A reduction gear for a servo 8.4 mm wide, turning freely on a fixed Ø0.8 pin.

- Heights are from the top of the boss round the pin.
- Input: 10-tooth nylon pinion, module 0.15, 4.145 mm away, teeth from 0.05 to 1.0 mm. Above it, on the same axis, is a wheel of Ø4.56, from 1.0 to 1.75 mm.
- Output: 20-tooth wheel of glass-filled nylon, module 0.3, 4.37 mm away on the opposite side, from 1.0 to 1.75 mm.
- The next gear on the pin starts at 1.9 mm.
- The cover leaves a round room of Ø7.18.
- Load: 7.9 mN m at stall; 1,530 rpm unloaded.
- 500,000 a year.

Here the train changes from fine teeth to coarse ones. The input side has room for a large ratio: 45 teeth at module 0.15 make a wheel of Ø6.96, which just clears the cover. The output side carries 7.9 / 1.35 = 5.9 N and gets nine teeth at module 0.3.

Those nine teeth are Ø3.48 over the tips. That leaves 0.125 mm to the Ø4.56 wheel beside them, so the pinion can't grow.

Both mates are nylon, so the gear is moulded in acetal. The small teeth are made thick, 1.8 modules, and are estimated at 52 MPa against a yield of 65.

The wheel is 0.8 mm thick and stays 0.15 mm under the wheels that overlap it. With the pinion the gear is 1.8 mm high, 0.05 mm short of the next one. The bore has 0.02 mm of play. Three gates sit in wells in the lower face, clear of bore and teeth.

The part in CadQuery (millimetres):

```python
"""Second gear. Origin: on the axis, in the lower face, which runs 0.05 above the top of the boss."""

from math import acos, cos, hypot, pi, radians, sin, sqrt, tan
import cadquery as cq

BOTTOM_H = 6.6
MIDDLE_H = 7.8
RUN = 0.02
END_PLAY = 0.05
FREE = 0.15
STAGES = [(0.15, 10, 29), (0.15, 10, 45), (0.3, 9, 20), (0.3, 9, 20), (0.3, 9, 20)]  # coarse at the end, to bear a stall within walls that fill
PINION_TEETH = [(1.4, 1.85), (1.4, 1.85), (1.3, 1.8), (1.15, 1.55), (1.3, 1.85)]  # addendum and thickness in modules; the weaker plastic takes the thicker teeth
WHEEL_ADDENDUM, ROOT_CLEARANCE = 0.7, 0.25  # in modules
PRESSURE_ANGLE, CENTRE_ALLOWANCE = 20, 0.02
BACKLASH = [0.04, 0.02, 0.02, 0.02, 0.02]  # at the opened centres; the first wheel swells in damp air, and its pinion grows on the shaft
CENTRES = [m * (pinion + wheel) / 2 + CENTRE_ALLOWANCE for m, pinion, wheel in STAGES]
PIN_D = 0.8
PIN_BOSS_H = 0.1
WHEEL_FACES = [0.75, 0.8, 0.75, 1.35, 2.5]  # FREE lies between one wheel and the next
GATE_WELL_D, GATE_WELL_H, GATES, GATE_R = 0.8, 0.2, 3, [1.3, 2.2, 1.9, 1.9, 1.9]  # wells that sink each wheel's pin gates below its face
SEAM_Z = BOTTOM_H + MIDDLE_H
PIN_BOSS_Z = SEAM_Z + PIN_BOSS_H
GEAR_2_Z = PIN_BOSS_Z + END_PLAY
GEAR_3_Z = GEAR_2_Z + WHEEL_FACES[1] + FREE
GEAR_4_Z = GEAR_3_Z + WHEEL_FACES[2] + FREE


def polar(radius, angle):
    return radius * cos(angle), radius * sin(angle)


def bore(diameter, depth, lead_in):
    """A hole along z from the origin, with a chamfer at its mouth."""
    radius = diameter / 2
    return (
        cq.Workplane("XZ")
        .polyline([(0, 0), (radius + lead_in, 0), (radius, lead_in), (radius, depth), (0, depth)])
        .close()
        .revolve(360, (0, 0), (0, 1))
    )


def base_radius(teeth):
    return teeth / 2 * cos(radians(PRESSURE_ANGLE))


def involute(teeth, radius):
    """The angle by which a flank has leaned in at this radius, in modules, since the pitch circle."""
    alpha = radians(PRESSURE_ANGLE)
    roll = acos(min(base_radius(teeth) / radius, 1))
    return tan(roll) - roll - tan(alpha) + alpha


def gear_teeth(stage, teeth, addendum, thickness, mate_addendum, z):
    """Involute spur outline at height z, with a tooth centred on +x. Below the mate's last contact the flanks flare out into the root."""
    module, pinion, wheel = STAGES[stage]
    mate = pinion + wheel - teeth
    tip_r, root_r = teeth / 2 + addendum, teeth / 2 + CENTRE_ALLOWANCE / module - mate_addendum - ROOT_CLEARANCE
    mate_reach = sqrt((mate / 2 + mate_addendum) ** 2 - base_radius(mate) ** 2)
    form_r = hypot(base_radius(teeth), max((pinion + wheel) / 2 * sin(radians(PRESSURE_ANGLE)) - mate_reach, 0))

    def flank(radius, tooth, side):
        return polar(module * radius, 2 * pi * tooth / teeth + side * (thickness / teeth - involute(teeth, radius)))

    def flare(foot):
        return foot[0] * root_r / form_r, foot[1] * root_r / form_r

    outline = cq.Workplane("XY", origin=(0, 0, z)).moveTo(*flank(root_r, -0.5, 0))
    for k in range(teeth):
        start, end = flank(form_r, k, -1), flank(form_r, k, 1)
        outline = (
            outline.bezier([flare(start), start], includeCurrent=True)
            .threePointArc(flank((form_r + tip_r) / 2, k, -1), flank(tip_r, k, -1))
            .threePointArc(flank(tip_r, k, 0), flank(tip_r, k, 1))
            .threePointArc(flank((form_r + tip_r) / 2, k, 1), end)
            .bezier([flare(end), flank(root_r, k + 0.5, 0)], includeCurrent=True)
        )
    return outline.close()


def pinion_teeth(stage, z):
    return gear_teeth(stage, STAGES[stage][1], *PINION_TEETH[stage], WHEEL_ADDENDUM, z)


def wheel_teeth(stage, z):
    """The wheel's teeth fill the pinion's gaps but for the backlash."""
    module, pinion, teeth = STAGES[stage]
    pinion_addendum, pinion_thickness = PINION_TEETH[stage]
    opened = (pinion + teeth) * involute(pinion + teeth, CENTRES[stage] / module)
    return gear_teeth(stage, teeth, WHEEL_ADDENDUM, pi + opened - pinion_thickness - BACKLASH[stage] / module, pinion_addendum, z)


def gate_spots(stage):
    return [polar(GATE_R[stage], 2 * pi * k / GATES) for k in range(GATES)]


def gate_wells(stage, face):
    """A ring of wells in a wheel's flat face; the plane looks into the wheel."""
    return cq.Workplane(face).pushPoints(gate_spots(stage)).circle(GATE_WELL_D / 2).extrude(GATE_WELL_H)


stage = 1
height = GEAR_4_Z - END_PLAY - GEAR_2_Z
shaft_d = PIN_D

pinion, face = pinion_teeth(stage + 1, WHEEL_FACES[stage]), height - WHEEL_FACES[stage]
result = (
    wheel_teeth(stage, 0)
    .extrude(WHEEL_FACES[stage])
    .union(pinion.extrude(face))
    .cut(bore(shaft_d + RUN, height, FREE))
    .cut(gate_wells(stage, "XY"))
)
```
